- Turns the disc of a DN50 valve from a handle on top.
- Heights from the pipe axis:
  - disc: 10 mm square socket, floor at 8 mm, opening into a 14.2 mm mouth at 20.3 mm;
  - rubber seat: 13.2 mm hole from 23 mm, with sealing ribs at 27.4 and 29.4 mm;
  - bearing: 14 mm bore, 32–44 mm;
  - O-ring 14 × 3 mm in a 19 mm bore, 115–120 mm;
  - guide: 14.1 mm bore, 120–132 mm;
  - standard 14 mm retaining ring at 132.25 mm, against blow-out;
  - handle or actuator: socket 14.29 mm, 9.53 mm across flats, resting at 140.5 mm, 29 mm high. Flats lie parallel to the disc.
- Goes in from above, through the seals.
- Loads: 54 N m twisting, or 54 N m bending at the handle; 1.66 kN sideways from the disc.
- Water at 16 bar; 4,000 a year.

Torsion settles the material. The foot is a 9.94 mm square, and 54 N m puts 54,250 / (0.208 × 9.94³) = 266 MPa of shear in it. That calls for 420 stainless bar, quenched and tempered to a yield of 500 MPa or more. Bending at the 13.4 mm ring groove reaches 54,250 / 236 = 230 MPa.

The stem is 159.5 mm long, turned and then ground to 13.97 mm for the bearing and seals. The square and the head's flats are milled. The square runs out in 20° ramps that end at 26.5 mm, below the first rubber rib, so they open the seals on the way in without cutting them and leave a full round under the ribs.

The head is 14.23 mm with 9.47 mm across flats, 0.06 mm under its socket. The flats end in shoulders that carry the handle. Since the head is larger than the shaft, the retaining ring goes on from the foot.

The model, in CadQuery:

```python
"""Stem, modelled upwards from its foot, which stands 8.5 mm above the pipe axis."""

from math import radians, tan
import cadquery as cq

top_z = 137
hub_z = top_z + 3.5  # where the lever sits on the stem's shoulders
groove_w = 1.1
square = 10
stem_d = 13.97  # f7 in the bearings
head_d, head_af = 14.29, 9.53  # 9/16 x 3/8 inch drive that belongs to the 3 1/4 inch actuator pattern
drive_play, drive_chamfer = 0.06, 0.5
stem_foot_z, stem_drive_l, stem_top_z = 8.5, 12.5, 168
ramp_angle, ramp_r = 20, 3  # the square runs out in ramps that open the seals without cutting them
clip_d = 13.4
clip_z = 132.25
lead_in, lead_l = 0.8, 2
stem_l, stem_head_z, stem_clip_z = stem_top_z - stem_foot_z, hub_z - stem_foot_z, clip_z - stem_foot_z

r, head_r = stem_d / 2, (head_d - drive_play) / 2
foot, flat, edge = (square - drive_play) / 2, (head_af - drive_play) / 2, drive_chamfer

stem = (
    cq.Workplane("XZ")
    .polyline([(0, 0), (r - lead_in, 0), (r, lead_l), (r, stem_clip_z), (clip_d / 2, stem_clip_z), (clip_d / 2, stem_clip_z + groove_w),
               (head_r, stem_clip_z + groove_w), (head_r, stem_l - lead_in), (head_r - lead_in, stem_l), (0, stem_l)])
    .close()
    .revolve(360, (0, 0, 0), (0, 1, 0))
)

# square foot
foot_cut = (
    cq.Workplane("YZ")
    .workplane(offset=-stem_d)
    .polyline([(foot - edge, 0), (foot, edge), (foot, stem_drive_l),
               (foot + 3, stem_drive_l + 3 / tan(radians(ramp_angle))), (foot + 3, 0)])
    .close()
    .extrude(2 * stem_d)
    .edges(cq.selectors.NearestToPointSelector((0, foot, stem_drive_l)))
    .fillet(ramp_r)
)
for angle in range(0, 360, 90):
    stem = stem.cut(foot_cut.rotate((0, 0, 0), (0, 0, 1), angle))

# flats of the head, in line with the disc
head_cut = (
    cq.Workplane("YZ")
    .workplane(offset=-stem_d)
    .polyline([(flat, stem_head_z), (head_d, stem_head_z), (head_d, stem_l), (flat - edge, stem_l), (flat, stem_l - edge)])
    .close()
    .extrude(2 * stem_d)
)
stem = stem.cut(head_cut).cut(head_cut.mirror("XZ"))

result = stem
```
